The first reduction behind a small servo motor needs its large wheel, 30,000 a year.

Heights are from the gear deck under the wheel.

- Driving pinion: steel, 10 teeth, module 0.3, 20°, profile shift +0.5, 3.85 mm across the tips. It lies 9.3 mm from the wheel's axis and spans the wheel's full height.
- Ratio 5.3:1.
- The wheel drives a steel pinion on the same axis. That pinion offers a toothed seat 3.54 mm across from height 0.2 to 1.3, then a shoulder 4.18 mm across.
- Motor torque at stall is 8 mN·m, so the wheel passes on up to about 40 mN·m. It turns at about 3,100 rpm in both directions, in grease.
- Room: 16.4 mm across, centred 0.1 mm off the wheel's axis, away from the driving pinion; another gear's hub passes at height 1.6.

A ratio of 5.3 to a ten-tooth pinion means 53 teeth. With an unshifted wheel the pair would run at about 9.6 mm centres. A profile shift of −0.97 brings it to 9.3 and the tip diameter to 15.9 mm, which leaves 0.15 mm on the driving pinion's side and more elsewhere.

The tooth load is small: 8 mN·m at a 1.48 mm radius is 5.4 N. A face of 1.1 mm is enough, and it leaves 0.3 mm under the hub above. The load doesn't call for steel, so I use free-cutting brass, which turns and hobs quickly and runs well against a steel pinion.

The wheel is a plain disc, turned from bar, reamed and hobbed. Its bore is 3.5 mm, 0.04 mm smaller than the pinion's seat. The seat's teeth press into the brass and carry the torque without a key, and the shoulder sets the height. The edges are broken by 0.1 mm.

The part in FreeCAD (millimetres):

```python
"""First wheel. z = 0 is its lower face, 0.2 above the gear deck."""

import math
import FreeCAD as App
import Part
from FreeCAD import Vector


class Gear:
    def __init__(self, module, teeth, shift, angle=20, backlash=0.02, topping=0):
        self.module = module
        self.teeth = teeth
        self.shift = shift
        self.angle = angle
        self.backlash = backlash
        self.topping = topping


MOTOR_CENTRES = 9.3


def involute(angle):
    return math.tan(angle) - angle


def mate(pinion, count, centres, backlash=0.02, topping=0):
    """The wheel of so many teeth, shifted to run with the pinion at these centres."""
    alpha, both = math.radians(pinion.angle), pinion.teeth + count
    working = math.acos(pinion.module * both / 2 * math.cos(alpha) / centres)
    shift = both * (involute(working) - involute(alpha)) / (2 * math.tan(alpha)) - pinion.shift
    return Gear(pinion.module, count, round(shift, 2), pinion.angle, backlash, topping)


def tip_d(gear):
    return gear.module * (gear.teeth + 2 + 2 * gear.shift) - gear.topping


PINION_TOPPING = 0.05  # off each pinion's tip diameter, so that its teeth end in a land
MOTOR_PINION = Gear(0.3, 10, 0.5, topping=PINION_TOPPING)
WHEEL_1 = mate(MOTOR_PINION, 53, MOTOR_CENTRES)
FACE_1 = 1.1
BORE_1 = 3.5
BREAK = 0.1


def turned(points):
    """The solid of revolution of (radius, z) points about the z axis."""
    # drawn on -x, so that the seam falls in a gap between teeth
    outline = [Vector(-r, 0, z) for r, z in points]
    profile = Part.Face(Part.makePolygon(outline + outline[:1]))
    return profile.revolve(Vector(0, 0, 0), Vector(0, 0, 1), 360)


def teeth(gear, z):
    """The outline of an involute gear at height z, one tooth on +x."""
    alpha, pitch_r = math.radians(gear.angle), gear.module * gear.teeth / 2
    base_r, tip_r = pitch_r * math.cos(alpha), tip_d(gear) / 2
    foot_r, root_r = pitch_r + (gear.shift - 1) * gear.module, pitch_r + (gear.shift - 1.25) * gear.module
    thickness = gear.module * (math.pi / 2 + 2 * gear.shift * math.tan(alpha)) - gear.backlash

    def half(r):
        return thickness / (2 * pitch_r) + involute(alpha) - involute(math.acos(min(base_r / r, 1)))

    def polar(r, angle):
        return Vector(r * math.cos(angle), r * math.sin(angle), z)

    def spline(points):
        curve = Part.BSplineCurve()
        curve.interpolate(points)
        return curve.toShape()

    radii = [foot_r + (tip_r - foot_r) * k / 5 for k in range(6)]
    pitch = 2 * math.pi / gear.teeth
    edges = []
    for k in range(gear.teeth):
        a = k * pitch
        edges += [
            spline([polar(r, a - half(r)) for r in radii]),
            Part.Arc(polar(tip_r, a - half(tip_r)), polar(tip_r, a), polar(tip_r, a + half(tip_r))).toShape(),
            spline([polar(r, a + half(r)) for r in reversed(radii)]),
            Part.Arc(polar(foot_r, a + half(foot_r)), polar(root_r, a + pitch / 2), polar(foot_r, a + pitch - half(foot_r))).toShape(),
        ]
    return Part.Face(Part.Wire(edges))


def ring_profile(bore, outside, length, edge=BREAK):
    r, big = bore / 2, outside / 2
    return [(r, edge), (r + edge, 0), (big - edge, 0), (big, edge), (big, length - edge), (big - edge, length), (r + edge, length), (r, length - edge)]


WHEEL_1_BLANK = ring_profile(BORE_1, tip_d(WHEEL_1), FACE_1)

blank = turned([(r + 0.01 * (abs(2 * r - tip_d(WHEEL_1)) < 1e-6), z) for r, z in WHEEL_1_BLANK])
toothed = teeth(WHEEL_1, -1).extrude(Vector(0, 0, FACE_1 + 2))

result = blank.common(toothed)
Part.show(result)
```
